A backing pump draws gas at about 5 mbar from a turbomolecular pump through this short connection, which ends in a KF25 flange to ISO 2861 (40 mm across, recess 26.2 mm) and must leave room behind it for the clamp. It mounts on a flat of the aluminium pump body, in an M18 × 1 port threaded 14 mm deep, whose mouth has a seal recess 23.5 mm across and 1.5 mm deep for an O-ring of 2 mm cord. Measured from that flat, it may stand out 42.5 mm at most, and the pump maker needs 1,500 a year.

The stub has to join a screwed port to a standard clamp flange, gas-tight and with little hindrance to the flow. Every surface is round about one axis, so it is turned from 6061-T6 bar.

- **Seal:** the 26 mm shoulder overlaps the 23.5 mm recess by 1.25 mm all round. It stops metal to metal, so the 2 mm cord is always squeezed to 1.5 mm, or 25%.
- **Thread:** the screwed end is 12 mm long: 10 mm of thread, and a 2 mm relief under the shoulder so that the shoulder can seat fully.
- **Bore:** 13 mm through the thread leaves 1.75 mm of wall at the relief. A 15 mm bore would leave 0.75 mm. Past the thread the bore widens to 19.5 mm, where there is metal to spare.
- **Length:** it stands out only 17.5 mm. That leaves 12.6 mm of plain neck for the clamp and gives a hose little leverage on the thread.
- **Flange:** the back slopes at 15° and the recess is 2.5 mm deep, as KF25 requires.

CAD program (build123d, mm):

```python
"""Foreline stub."""

from math import radians, tan
from build123d import *

KF_D, KF_RIM, KF_TAPER, KF_RECESS, KF_DEPTH = 40, 3, 15, 26.2, 2.5
STUB_D, STUB_L, STUB_MOUTH, STUB_BORE = 26, 17.5, 19.5, 13
STUB_THREAD = 18
STUB_SCREW_L = 12
RELIEF = 2
STUB_OUT = [(STUB_THREAD, -STUB_SCREW_L, 0.8), (STUB_THREAD, 0), (STUB_D, 0),
            (STUB_D, STUB_L - KF_RIM - (KF_D - STUB_D) / 2 * tan(radians(KF_TAPER))), (KF_D, STUB_L - KF_RIM), (KF_D, STUB_L, 0.3)]
STUB_IN = [(STUB_BORE, -STUB_SCREW_L), (STUB_BORE, 2), (STUB_MOUTH, 9), (STUB_MOUTH, STUB_L - KF_DEPTH),
           (KF_RECESS, STUB_L - KF_DEPTH), (KF_RECESS, STUB_L)]
STUB_RELIEF = (STUB_THREAD - 1.5, STUB_THREAD, -RELIEF, RELIEF)


def turned(outside, inside=None):
    """The solid of revolution between two contours."""
    corners = outside + (inside or [(0, outside[0][1]), (0, outside[-1][1])])[::-1]
    with BuildPart() as body:
        with BuildSketch(Plane.XZ) as section:
            Polygon(*[(d / 2, z) for d, z, *_ in corners], align=None)
            for d, z, size in (c for c in corners if len(c) == 3):
                chamfer(section.vertices().sort_by_distance((d / 2, z, 0))[0], size)
        revolve(axis=Axis.Z)
    return body.part


def ring(d, bore, length, edge=None):
    broken = (edge,) if edge else ()
    return turned(*[[(size, 0, *broken), (size, length, *broken)] for size in (d, bore)])


def groove(root, mouth, z, width):
    return Pos(Z=z) * ring(max(root, mouth), min(root, mouth), width)


with BuildPart() as stub:
    add(turned(STUB_OUT, STUB_IN))
    add(groove(*STUB_RELIEF), mode=Mode.SUBTRACT)

result = stub.part
```
